- Holds the two bearings of a robot's drive wheel and fixes them to the side plate.
- Datum: the plate's outer face at x = 0, x outward along the axle.
- Plate: 50 H7 bore, 10 thick; four M8 threads on an 84 circle.
- Bearings: two 6204 (20 × 47 × 14) at x = 1 to 15 and 25 to 39. The inner rings turn with the axle. A spring outside the outer bearing must be able to push both outer rings inward.
- Axle collar: 27 mm in diameter, from x = -6 to 1.
- Cover: 70 mm in diameter, seated at x = 41.5, centred in the 47 mm bore; four M4 screws on a 58 circle at 45 degrees.
- Load: 1 kN radial at x = 50, plus 200 N axial at 165 mm radius.
- Rain and grit outside; 100 a year.

Everything that matters here is round and on one axis, so the part is turned from 6061-T6 bar. The outer bearing carries (1,000 × 42 + 200 × 165) / 24 = 3.1 kN, so both seats must line up. One straight 47 H7 bore takes both bearings and is cut in one pass. Since the outer rings stand still under the load, they may slide in it, and the spring can take up their play.

The inner bearing stops on a shoulder with a 41 mm bore, which clears the 27 mm collar and touches only the outer ring.

A 49.97 mm spigot, 5 mm long, centres the housing in the plate. The flange is 100 mm across and 7 mm thick. The body is 70 mm, which leaves 0.5 mm beside the M8 heads. Its 11.5 mm wall has room for the M4 threads, 10 mm deep, with 3.5 mm of metal towards the bore.

The part in FreeCAD (millimetres):

```python
"""Bearing housing.

z runs outward along the axle from the robot's middle; the plate's outer face, x = 0 in the brief, is at z = 208."""

import math
import FreeCAD as App
import Part
from FreeCAD import Vector

pitch = {3: 0.5, 4: 0.7, 5: 0.8, 6: 1.0, 8: 1.25, 10: 1.5, 12: 1.75, 16: 2.0}
tap_drill = {3: 2.5, 4: 3.3, 5: 4.2, 6: 5.0, 8: 6.8, 10: 8.5}
clear = {3: 3.4, 4: 4.5, 5: 5.5, 6: 6.6, 8: 9.0, 10: 10.5, 16: 16.5}


def bolt_circle(d, count, start=0):
    return [(d / 2 * math.cos(a), d / 2 * math.sin(a)) for a in (math.radians(start + 360 * k / count) for k in range(count))]


tube = 20
frame_x = 184
boss_proud = 4
plate_x = frame_x + tube / 2 + boss_proud
plate_t = 10
pilot_d = 50
housing_holes = bolt_circle(84, 4)
cap_holes = bolt_circle(58, 4, 45)
bearing_d = 47
bearing_w = 14
spacer_l = 10
housing_x = plate_x + plate_t
housing_d, housing_flange_d, housing_flange_t, housing_spigot, shoulder_d = 70, 100, 7, 5, 41
inner_bearing_x = housing_x + 1
outer_bearing_x = inner_bearing_x + bearing_w + spacer_l
wave_room = 1
cap_spigot = 1.5
cap_x = outer_bearing_x + bearing_w + wave_room + cap_spigot


def cylinders(z, spots, d, height):
    return [Part.makeCylinder(d / 2, height, Vector(x, y, z)) for x, y in spots]


def half_section(*points):
    """The section of a round piece, as (radius, height) corners."""
    corners = [Vector(r, 0, z) for r, z in points]
    return Part.Face(Part.makePolygon(corners + corners[:1]))


def blind_thread(shape, z, spots, d, depth):
    """A tapped hole down from z, drilled three pitches deeper."""
    drilled = depth + 3 * pitch[d]
    shape = shape.cut(cylinders(z - depth, spots, d, depth))
    return shape.cut(cylinders(z - drilled, spots, tap_drill[d], drilled))


def stepped(*steps, lead=0.5):
    """A turned outline from its free end inward, from (diameter, from, to) steps, each with a chamfer where it starts."""
    points = []
    for d, start, end in steps:
        points += [(d / 2 - lead, start), (d / 2, start + math.copysign(abs(lead), end - start)), (d / 2, end)]
    return points


housing_front = stepped((housing_d, cap_x, housing_x + housing_flange_t), (housing_flange_d, housing_x + housing_flange_t, housing_x))
housing_back = stepped((pilot_d - 0.03, housing_x - housing_spigot, housing_x))
housing_bore = stepped((bearing_d, cap_x, inner_bearing_x), (shoulder_d, inner_bearing_x, housing_x - housing_spigot), lead=-0.5)
cap_thread_depth = 10

section = half_section(*housing_front, *housing_back[::-1], *housing_bore[::-1])
part = section.revolve(Vector(0, 0, 0), Vector(0, 0, 1), 360)
part = part.cut(cylinders(housing_x, housing_holes, clear[8], housing_flange_t))
part = blind_thread(part, cap_x, cap_holes, 4, cap_thread_depth)

result = part
Part.show(result)
```
